- Holds a data radio and a satellite antenna at the rear of a cargo drone.
- Datum: top of a horizontal 3 mm shelf, at the line below the rear face of a cross member. x points rearward from that face, z up.
- The cross member's face spans z = 148 to 164. Shelf and member are welded, so their distance varies a little.
- A battery cradle's wall stands 19 mm ahead of that face.
- Radio: 24 deep, 90 wide, 70 high, 190 g, with M3 threads on 72 x 52 mm in its back.
- Antenna: 34 mm across, 14 high, 22 g, on a 10 mm threaded mast. It must stand above the battery tops at z = 166.
- A cover closes the space at z = 196.
- The blades excite the frame at up to 90 Hz; the rack must not resonate there.
- All screws must be reachable with the radio fitted. 100 a year.

One folded sheet can carry both units and reach both supports. I use 2.28 mm 5052, which bends without cracking, as a channel 168 mm high and 118 mm wide. It needs no tool.

Standing on the shelf alone, it would be a tall cantilever with an antenna on top. So the foot is screwed to the shelf and the web to the cross member at z = 156. Held at both ends, I estimate its first resonance near 290 Hz, to be confirmed by a tap test.

The weld tolerance is taken by slots, 4.5 x 6.5 mm: fore and aft in the foot, upright in the web. Both faces can then seat without strain.

The radio sits low on the web, centred at z = 55. The foot's screws stand at y ±52, outside its 90 mm width, with 9 mm driver holes above them in the top flange. The antenna covers the hole at y -52, so it is screwed on last and comes off first. The mast's screw enters the top flange from below. Its driver hole in the foot lies under the radio and serves only on the bench, before the radio is fitted; after that a 2.5 mm hex key reaches the screw from the rear, in the 76 mm between radio and flange. The radio's own four screws enter from the front, where the battery cradle leaves no room for a driver, so the rack must come off the frame to change the radio. The antenna's base comes to 168 + 10 = 178 mm, above the batteries and under the cover.

The part in CadQuery (millimetres):

```python
"""Avionics rack. Its foot is screwed to the rear shelf and its web to the rear tie, both through slots."""

import cadquery as cq

INCH = 25.4
CLEAR = {3: 3.4, 4: 4.5, 5: 5.5, 6: 6.6, 8: 9.0}
SHEET = 2.28
PLATE = 3.04
MID_Z = 398
STEP = 175
FRONT_Z, REAR_Z = MID_Z + STEP / 2, MID_Z - STEP / 2
STUB_D = 2 * INCH
CROSSBAR_W = 0.625 * INCH
CROSSBAR_H = 1.375 * INCH
BAR_TOP = FRONT_Z + CROSSBAR_H / 2
REAR_SHELF_Z = REAR_Z + STUB_D / 2 + PLATE
RACK_H = 168
RACK_W = 118
RACK_R = 2.5
RACK_SLOT = 6.5
RACK_FACE = [(38, RACK_H), (0, RACK_H), (0, 0), (28, 0)]
RACK_SCREWS, RACK_TIES_Y, RACK_TIE_Z = [(18, y) for y in (-52, 52)], (-36, 36), BAR_TOP - CROSSBAR_W / 2 - REAR_SHELF_Z
MAST = (21, -40)
RADIO_Z = 55
RADIO_SCREWS = [(y, z) for y in (-36, 36) for z in (-26, 26)]

inner_face = [(28, SHEET), (SHEET, SHEET), (SHEET, RACK_H - SHEET), (38, RACK_H - SHEET)]
rack = (
    cq.Workplane("XZ", origin=(0, RACK_W / 2, 0))
    .polyline(RACK_FACE + inner_face)
    .close()
    .extrude(RACK_W)
)
rack = rack.edges("|Y").edges(">>X[1]").fillet(RACK_R)
rack = rack.edges("|Y").edges("<X").fillet(RACK_R + SHEET)

foot_holes = (
    cq.Workplane("XY")
    .pushPoints(RACK_SCREWS)
    .slot2D(RACK_SLOT, CLEAR[4])
    .pushPoints([MAST])
    .circle(9 / 2)  # for the driver; it serves the mast's screw, before the radio is fitted
    .extrude(SHEET)
)
web_holes = (
    cq.Workplane("YZ")
    .pushPoints([(y, RACK_TIE_Z) for y in RACK_TIES_Y])
    .slot2D(RACK_SLOT, CLEAR[4], 90)
    .pushPoints([(y, RADIO_Z + z) for y, z in RADIO_SCREWS])
    .circle(CLEAR[3] / 2)
    .extrude(SHEET)
)
top_holes = (
    cq.Workplane("XY", origin=(0, 0, RACK_H))
    .pushPoints([MAST])
    .circle(CLEAR[4] / 2)
    .pushPoints(RACK_SCREWS)
    .circle(9 / 2)  # for the driver
    .extrude(-SHEET)
)

result = rack.cut(foot_holes).cut(web_holes).cut(top_holes)
```
